Each mecanum wheel of a small robot car carries nine free rollers with soft treads. This is the hard core inside the tread. A car has 36, so 72,000 are needed a year.

Datum: the roller's middle, along its axis.
- It turns on a fixed steel pin, 2.0 mm across, without grease.
- The wheel's lugs face it at ±18.
- The tread is moulded on and must not creep sideways. Its outside radius is 7.5 in the middle and 5.7 at ±16, where it ends; it should be at least 2 mm thick everywhere.
- The wheel rolls on an 80 mm circle. The roller's axis passes 32.5 mm from the wheel's, at 45 degrees to it. No hard part may touch the floor.
- Load: 3 N while driving, 28 N when someone leans on the car.

Dusty indoor floors.

I mould the core in PP. It runs dry on steel at these loads, and PP-based soft grades bond to it when they are moulded over.

Between the flanges the core is 7.2 across. That leaves the tread 2.1 mm thick at its ends, and 2.5 mm of wall round the bore. The flanges stand from 16 to 17.3 mm and keep the tread from creeping. Their radius is 5.1. At that distance the wheel's circle leaves about 5.4, so they stay off the floor while the car drives.

A small nose, 4.6 across, reaches to 17.7 mm. Only this nose can rub on the lugs, at a small radius, and there is 0.3 mm of play at each end. The bore is 2.25, a quarter of a millimetre over the pin.

The mould's halves part in a plane through the axis. Two pins from the ends form the bore and meet in the middle, so each is only about 18 mm long.

The model, in CadQuery:

```python
"""Roller core."""

import cadquery as cq

TREAD_HALF = 16
FLANGE_R, FLANGE_T, NOSE_R, ROLLER_HALF = 5.1, 1.3, 2.3, 17.7
CORE_R, CORE_BORE = 3.6, 2.25


def both_sides(half):
    """A whole outline from its half on the +y side."""
    return half + [(x, -y) for x, y in reversed(half) if y]


flange = TREAD_HALF + FLANGE_T
core = (
    cq.Workplane("XZ")
    .polyline(both_sides([(CORE_R, TREAD_HALF), (FLANGE_R, TREAD_HALF), (FLANGE_R, flange), (NOSE_R, flange + 0.1), (NOSE_R, ROLLER_HALF),
                          (CORE_BORE / 2, ROLLER_HALF)]))
    .close()
    .revolve(360, (0, 0), (0, 1))
    .edges("%CIRCLE")
    .filter(lambda e: abs(e.radius() - FLANGE_R) < 0.01 and abs(abs(e.Center().z) - flange) < 0.01)
    .fillet(0.8)
)

result = core
```
